Below the right rail of a spraying drone, one bracket must hold the clip for the folded rear arm, and a radio antenna.
- The rail's side face is the base plane, and the front one of its two M5 screws the datum. The second screw is 26 mm aft and 8.5 lower.
- The clip's foot, 22 x 24 mm, is centred 13 aft, 81 below and 52.7 outward. It takes one 4.8 mm tapping screw.
- The antenna's body, 20 wide, lies against the base plane on the inboard side. Its M5 screw is 13 aft and 111 below.
- Load: 160 N outward at the clip, from a 1 g jolt on the truck.
- The antenna must not be shielded.
- Yearly need: 20,000. Spray, sun and 0 to 40 °C.

The antenna rules out a metal bracket, and the shape asks for a moulding. Glass-filled nylon gives the stiffness.

The body is a flat hanger, 56 mm wide at the rail and 30 mm below, with a 3 mm floor against the rail. A rim of 2.8 mm walls, 16 mm deep overall, turns it into a channel. The clip's pull bends it most near the rail screws: 160 N x 73 mm = 11.7 N m, on about 360 mm³, gives roughly 33 MPa.

The clip needs a seat far out from the plate, so a round tower rises there, 21 mm across at its foot and a little over 19 at the top. It is cored from the rail side to keep its wall even. A 9 mm boss hangs inside its top, so the tapping screw has 13 mm to bite in.

The antenna's screw passes through the same 3 mm floor near the lower end.

The model, in OpenSCAD:

```openscad
/*
Right clip hanger, drawn in the product's frame: x runs aft, y to the right, z up.

The datum, the front rail screw on the base plane, lies at (79, 230, 427.1).
*/

$fn = 96;

EPS = 0.01;
ARC_STEPS = 24;  // facets in each rounded corner

SIDES = [-1, 1];
DRAFT = 1;
FINE_DRAFT = 0.6;
REAR_X = 385;
REAR_Z = 382;
REAR_LEAN = 7;
REAR_JOINT_Y = 280;
REAR_SWEEP = 45;
RAIL_Y = 215;
RAIL_Z = 478;
RAIL_SLOPE = 18;
RAIL_W = 30;
RAIL_ROW = 24;
RAIL_OUT = RAIL_Y + RAIL_W / 2;
HINGE = [13, 46];
CLIP_REACH = 85;
HANGER_X = 92;
HANGER_Z = 300;
AERIAL_Z = 316;

function rail_z(x, up = 0) = RAIL_Z - x * tan(RAIL_SLOPE) + up / cos(RAIL_SLOPE);

// Where the folded right arm's axis passes the hanger
CLIP_Y = REAR_JOINT_Y + HINGE[0] * sin(REAR_SWEEP) + HINGE[1] * cos(REAR_SWEEP) + HINGE[1];
CLIP_Z = REAR_Z + (HANGER_X - REAR_X) * tan(REAR_LEAN);
CLIP = [HANGER_X, CLIP_Z];
FACE = CLIP_Y - CLIP_REACH;

HANGER_BOLTS = [for (k = SIDES) let (x = HANGER_X + 13 * k) [x, rail_z(x, -RAIL_ROW)]];

NECK = rail_z(HANGER_X) - 70;

// Counterclockwise corners: x, z, radius
HANGER_OUTLINE = [
    [HANGER_X - 28, rail_z(HANGER_X - 28, 8), 6],
    [HANGER_X - 28, rail_z(HANGER_X - 28, -38), 12],
    [HANGER_X - 15, NECK, 20],
    [HANGER_X - 15, HANGER_Z, 8],
    [HANGER_X + 15, HANGER_Z, 8],
    [HANGER_X + 15, NECK, 20],
    [HANGER_X + 28, rail_z(HANGER_X + 28, -34), 12],
    [HANGER_X + 28, rail_z(HANGER_X + 28, 8), 6]
];

function xy(corner) = [corner[0], corner[1]];
function unit(v) = v / norm(v);

// Points of a closed outline through corners (x, y, radius), moved inward by inset
function outline(corners, inset = 0) = [
    let (n = len(corners))
    for (i = [0 : n - 1])
        let (
            tip = xy(corners[i]),
            a = unit(tip - xy(corners[(i + n - 1) % n])),
            b = unit(xy(corners[(i + 1) % n]) - tip),
            turn = atan2(a[0] * b[1] - a[1] * b[0], a * b),  // positive where convex
            r = sign(turn) * corners[i][2],
            centre = tip + [-a[1] - b[1], a[0] + b[0]] * r / (1 + a * b),
            start = atan2(a[1], a[0])
        )
        for (k = [0 : ARC_STEPS])
            let (angle = start + turn * k / ARC_STEPS)
            centre + (r - inset) * [sin(angle), -cos(angle)]
];

// An outline in x and z; its depth runs toward +y
module side_view() {
    mirror([0, 1, -1]) children();
}

// A prism that narrows from z0 toward z1
module drafted(corners, z0, z1, inset = 0, draft = DRAFT) {
    first = [for (p = outline(corners, inset)) [p[0], p[1], z0]];
    last = [for (p = outline(corners, inset + abs(z1 - z0) * tan(draft))) [p[0], p[1], z1]];
    n = len(first);
    polyhedron(
        points = z0 < z1 ? concat(first, last) : concat(last, first),
        faces = concat(
            [[for (i = [0 : n - 1]) i]],
            [[for (i = [n - 1 : -1 : 0]) n + i]],
            [for (i = [0 : n - 1]) [i, n + i, n + (i + 1) % n]],
            [for (i = [0 : n - 1]) [i, n + (i + 1) % n, (i + 1) % n]]
        )
    );
}

// A boss or core pin, d across at z0, that narrows toward z1
module peg(d, z0, z1, spot, draft = DRAFT) {
    h = abs(z1 - z0);
    translate([spot[0], spot[1], z0])
        mirror([0, 0, z1 < z0 ? 1 : 0])
            cylinder(h = h, r1 = d / 2, r2 = d / 2 - h * tan(draft));
}

module rod(d, z0, z1, spot) {
    translate([spot[0], spot[1], z0]) cylinder(h = z1 - z0, d = d);
}

// Hangs from the rail, and carries the rear arm's clip and a radio antenna
module right_clip_hanger() {
    side_view() difference() {
        union() {
            difference() {
                union() {
                    difference() {
                        drafted(HANGER_OUTLINE, RAIL_OUT, RAIL_OUT + 16);
                        drafted(HANGER_OUTLINE, RAIL_OUT + 16 + EPS, RAIL_OUT + 3, 2.8);
                    }
                    peg(21, RAIL_OUT + 1, FACE, CLIP);
                }
                peg(15.6, RAIL_OUT - EPS, FACE - 3, CLIP);
            }
            peg(9, FACE - 1, FACE - 13, CLIP);
        }
        peg(4, FACE - 14, FACE + EPS, CLIP, FINE_DRAFT);
        for (spot = concat(HANGER_BOLTS, [[HANGER_X, AERIAL_Z]]))
            rod(5.5, RAIL_OUT - EPS, RAIL_OUT + 4, spot);
    }
}

right_clip_hanger();
```
